A pool robot steers by tilting its pump's jet. This part guides the jet between a fixed tube and an outer ring, the hood. Datum: where the horizontal pivot axis y crosses the pump's axis; sizes in mm.
- It tilts 16° each way on two 5 mm spacers that begin at y ±31.1.
- Tube: bore 49.8. Its lip is part of a ball with half axes 35.4 (x) and 30.9 (y). Little water may leak back past it.
- Hood: inside half axes 38.6 and 33.4, upper edge 12 above the axis. It tilts 23°, and at assembly must not be able to mesh a tooth out; one tooth is 16.4°.
- Drive: a 3.8 mm ball, 27 below the axis and 34.2 to 35.8 behind the pump's axis (+y), moves sideways.
- A rib 2 wide on the tube's front, 5.3 to 9.3 below the axis and out to y -32.9, may serve as a stop.
- Owners must see through it.
- 200,000 a year.

See-through and tough means polycarbonate, moulded with a 1.7 mm wall. The inside is a ball 0.5 mm larger than the tube's lip, so the leak gap stays small at any tilt: the draft on both balls lets it range from 0.40 to 0.66 mm at the sides. That puts the outside at 37.6 and 33.1 mm, just within the hood.

The mouth is about 53 mm wide, a little more than the tube, and its edge is cut in a trough.

At the rear a tail reaches down 29 mm and ends in a slot with 0.15 mm of play each side of the ball. Its foot is thickened outward to 36.6 mm, so the ball stays in the slot through its whole arc. At the front a fork straddles the tube's rib and stops the sleeve at 17.5°, just past its working range.

Two nubs on the outside let the hood turn only about 7.5° from the sleeve. That is under half a tooth, so its gear meshes in one way only. Pins on slides core the two pivot holes.

The part in CadQuery (millimetres):

```python
"""Sleeve."""

from math import asin, cos, radians, sqrt, tan
import cadquery as cq

CLEAR_WALL = 1.7
DRAFT = 1
FINE_DRAFT = 0.6
SHUT_DRAFT = 3  # of edges along which the mould's halves shut on each other
HOOD_SWING = 23
SLEEVE_TILT = 16
TRUNNION_Y = 31.1
FORK_ROOT = 4.5
FORK_L = 7.8
STOP_RIB = 2
SLEEVE_A, SLEEVE_B, MOUTH_R, MOUTH_LOW, MOUTH_HIGH = 37.6, 33.1, 26.6, 19.5, 26.5
HOOD_A, HOOD_B, HOOD_TOP = 40.3, 35.1, 12
SLEEVE_HEM = 1.5
TAIL_W, TAIL_L = 7.4, 29  # at its end
BALL_D = 3.8
BALL_PLAY = 0.15
SPACER_D = 5


def lean(height, draft=DRAFT):
    return abs(height) * tan(radians(draft))


def mirrored(half):
    """A whole outline from its half at u > 0."""
    return half + [(-c[0], *c[1:]) for c in reversed(half) if c[0]]


def prism(corners, depth):
    """An extrusion from the XZ plane through corners (u, v) or (u, v, radius)."""
    body = cq.Workplane("XZ").polyline([c[:2] for c in corners]).close().extrude(depth)
    for u, v, *radius in corners:
        if radius:
            body = body.edges(cq.selectors.NearestToPointSelector((u, -depth / 2, v))).fillet(radius[0])
    return body


def turned(corners, plane="XZ"):
    """A revolve of (radius, height) corners about the plane's y axis."""
    return cq.Workplane(plane).polyline(corners).close().revolve(360, (0, 0, 0), (0, 1, 0))


def dome(a, b, low, high):
    """A ball of half axes a, b, a above the pivots, which runs out into a drafted skirt below them."""
    steps = max(8, round((high - low) / 3))
    heights = [low + (high - low) * k / steps for k in range(steps + 1)]
    sizes = [sqrt(1 - (max(h, 0) / a) ** 2) - h * tan(radians(DRAFT)) / a for h in heights]
    wires = [
        cq.Wire.makeEllipse(a * s, b * s, cq.Vector(0, 0, h), cq.Vector(0, 0, 1), cq.Vector(1, 0, 0))
        for h, s in zip(heights, sizes)
    ]
    return cq.Workplane(obj=cq.Solid.makeLoft(wires))


def saddle(low, high, x):
    """All above a trough along Y that is low in the middle and high at +-x."""
    r = (x**2 + (high - low) ** 2) / (2 * (high - low))
    return cq.Workplane("XZ").center(0, low + r).circle(r).extrude(50, both=True)


def pivot_holes(reach):
    """The running fit of the sleeve or the hood on a spacer."""
    r, start = SPACER_D / 2 + 0.1, TRUNNION_Y - 1
    tip = r + lean(reach - start, FINE_DRAFT)
    hole = turned([(0, start), (r, start), (tip, reach), (0, reach)], "XY")
    return hole.mirror("XZ", union=True)


TAIL_FOOT_Y, TAIL_FOOT_H, TAIL_SLOT_L = 36.6, 6.1, 4.5


def sleeve_hem(reach=50):
    """What lies under the sleeve's lower edge: a fork on the stop rib in front, and a long forked tail at the rear."""
    slot, gap, side = FORK_L * tan(radians(SLEEVE_TILT + 1.5)) + STOP_RIB / 2, BALL_D / 2 + BALL_PLAY, TAIL_W / 2
    fork = [(slot - 0.1, -FORK_ROOT, 0.4), (slot, -FORK_L), (slot + 3.2, -FORK_L, 1)]
    tail = [
        (gap - 0.02, TAIL_SLOT_L - TAIL_L, 1),
        (gap + 0.02, 0.7 - TAIL_L),
        (gap + 0.35, -TAIL_L),
        (side, -TAIL_L),
        (side + lean(TAIL_L - FORK_L, SHUT_DRAFT), -FORK_L, 12),
    ]
    hem = [(9, SLEEVE_HEM, 5), (reach, SLEEVE_HEM), (reach, -reach)]
    return prism(mirrored(fork + hem), reach).union(prism(mirrored(tail + hem), -reach))


def make_sleeve():
    sleeve = dome(SLEEVE_A, SLEEVE_B, -TAIL_L - 1, 28)
    sleeve = sleeve.union(turned([(0, 10), (MOUTH_R + 2.3, 10), (MOUTH_R + 2.1, 29), (0, 29)]))
    foot = (
        cq.Workplane("XY", origin=(0, (SLEEVE_B - 1 + TAIL_FOOT_Y) / 2, -TAIL_L - 0.5))
        .rect(2 * TAIL_W, TAIL_FOOT_Y - SLEEVE_B + 1)
        .extrude(TAIL_FOOT_H + 0.5, taper=DRAFT)
    )
    sleeve = sleeve.union(foot)

    # Two nubs hold the hood within half a tooth of its place, so that its gear meshes in one way only
    reach = (HOOD_A - CLEAR_WALL) * cos(asin(HOOD_TOP / (HOOD_A - CLEAR_WALL)) + radians(HOOD_SWING - SLEEVE_TILT + 1))
    nubs = cq.Workplane("XY", origin=(0, 0, HOOD_TOP + 1)).rect(2 * reach, 2).extrude(8, taper=DRAFT)
    sleeve = sleeve.union(nubs)

    sleeve = sleeve.cut(dome(SLEEVE_A - CLEAR_WALL, SLEEVE_B - CLEAR_WALL, -TAIL_L - 2, 27))
    mouth = MOUTH_R + 0.1
    sleeve = sleeve.cut(turned([(0, 30), (mouth, 30), (mouth - lean(25, FINE_DRAFT), 5), (0, 5)]))
    sleeve = sleeve.cut(saddle(MOUTH_LOW, MOUTH_HIGH, MOUTH_R + 2))

    # a flat for the gate
    flat = (
        cq.Workplane("XZ")
        .polyline([(SLEEVE_A - 0.25, 0), (SLEEVE_A + 2, 0), (SLEEVE_A + 2, 9), (SLEEVE_A - 0.25 - lean(9), 9)])
        .close()
        .extrude(9, both=True)
    )
    return sleeve.cut(flat).cut(sleeve_hem()).cut(pivot_holes(HOOD_B))


result = make_sleeve()
```
